A fitter sets the switching distance of a photoelectric sensor with a 0.4 x 2.5 mm screwdriver. This part takes the turn through the sensor's wet roof to a lead screw. Heights are above the bridge on which it thrusts.
- Bridge: flat, with a 2.4 mm slot for the screw.
- Lead screw: brass, coaxial, with a knurled shank 1.5 mm across that stands up to 2 mm. It must turn with the part. A spring pulls it down with up to 1.7 N.
- At one end of the range the screw lifts by 0.4 mm and idles. Nothing may jam.
- Roof bore: 3.8 mm, from 1.3 to 3.7 mm, with a 2.5 x 0.8 mm O-ring. IP67.
- Cover: from 3.7 to 5.5 mm, with a 2.8 mm hole.
- Lamps in a dome alongside, 7.3 mm high, must show over the head.
- -25 to 55 °C. 100,000 a year.

Acetal slides well on the bridge and takes up little water, so the sealing diameter keeps its size. The part is injection moulded onto the knurled shank, which locks the two together.

The shaft is 2.6 mm across. That gives the 2.5 mm blade its full width, and leaves 0.6 mm in the 3.8 mm bore, which squeezes the 0.8 mm cord by 25%. The slot is 0.6 mm wide and 0.9 mm deep.

A 3.7 mm hub centres the shaft within 0.05 mm and spans the bridge's slot. It is 2.1 mm high, so the O-ring has 1.6 mm below the cover, and still 1.2 mm when the screw lifts by 0.4 mm. 

The mould opens along the axis and parts at the hub, so no parting line crosses the seal. A flat on the hub keeps the gate's scar off the bore. The head ends 6.3 mm up, 1 mm below the dome.

CAD program (CadQuery, mm):

```python
"""Adjuster. Spring and screwdriver both press the hub onto the holder's bridge. Past the near end it backs out
by one pitch and idles on the nut, until the screwdriver's push starts the thread again."""

from math import radians, tan
import cadquery as cq

HEIGHT = 31
PLAY = 0.1
FIT = 0.05
TOP_T = 1.3
DECK = HEIGHT - TOP_T
HEAD_D, HEAD_H, SLOT_W, SLOT_DEEP, DIMPLE_D, DIMPLE_DEEP, DIMPLE_PITCH = 2.6, 2.6, 0.6, 0.9, 0.5, 0.05, 1.5
SLOT_FLARE_AT, SLOT_FLARE = 0.7, 30
GLAND_BORE = 3.8
GLAND_W = 1.1
HUB_D = GLAND_BORE - 2 * FIT
HUB_FLAT = 1.7
HOLDER_TOP = 26
SHANK_D = 1.5
KNURL_L = 2
BACK_OUT = 0.5


def turned(*points):
    """A solid of revolution about Z through (diameter, z) points."""
    return (
        cq.Workplane("XZ")
        .polyline([(d / 2, z) for d, z in points])
        .close()
        .revolve(360, (0, 0, 0), (0, 1, 0))
    )


def slotted_shaft(hub_top, hub_foot):
    """Head, plain seal land, and the hub that centres them in the gland. The deck, the roof's top under the cover,
    is z = 0; it lies 3.7 mm above the bridge."""
    spread = SLOT_W / 2 + (HEAD_D / 2 - SLOT_FLARE_AT) * tan(radians(SLOT_FLARE))
    top = cq.Workplane("XY", origin=(0, 0, HEAD_H))
    slot = top.rect(SLOT_W, HUB_D).extrude(-SLOT_DEEP)
    flare = (
        top.polyline([(-SLOT_W / 2, SLOT_FLARE_AT), (SLOT_W / 2, SLOT_FLARE_AT), (spread, HEAD_D / 2), (-spread, HEAD_D / 2)])
        .close()
        .extrude(-SLOT_DEEP)
    )
    slot = slot.union(flare).union(flare.rotate((0, 0, 0), (0, 0, 1), 180))
    # a flat that keeps the gate's scar off the bore
    flat = cq.Workplane("XZ", origin=(0, -HUB_FLAT, 0)).rect(2 * HUB_D, 4 * HUB_D).extrude(HUB_D)
    return (
        turned((0, hub_foot), (HUB_D, hub_foot), (HUB_D, hub_top), (HEAD_D, hub_top), (HEAD_D, HEAD_H), (0, HEAD_H))
        .edges(">Z")
        .fillet(2 * PLAY)
        .faces(">Z")
        .workplane()
        .rarray(DIMPLE_PITCH, 1, 2, 1)
        .hole(DIMPLE_D, DIMPLE_DEEP)
        .cut(slot)
        .cut(flat)
    )


shank_bore = cq.Workplane("XY", origin=(0, 0, HOLDER_TOP - DECK)).circle(SHANK_D / 2).extrude(KNURL_L)
adjuster = slotted_shaft(-GLAND_W - BACK_OUT, HOLDER_TOP - DECK).cut(shank_bore)

result = adjuster
```
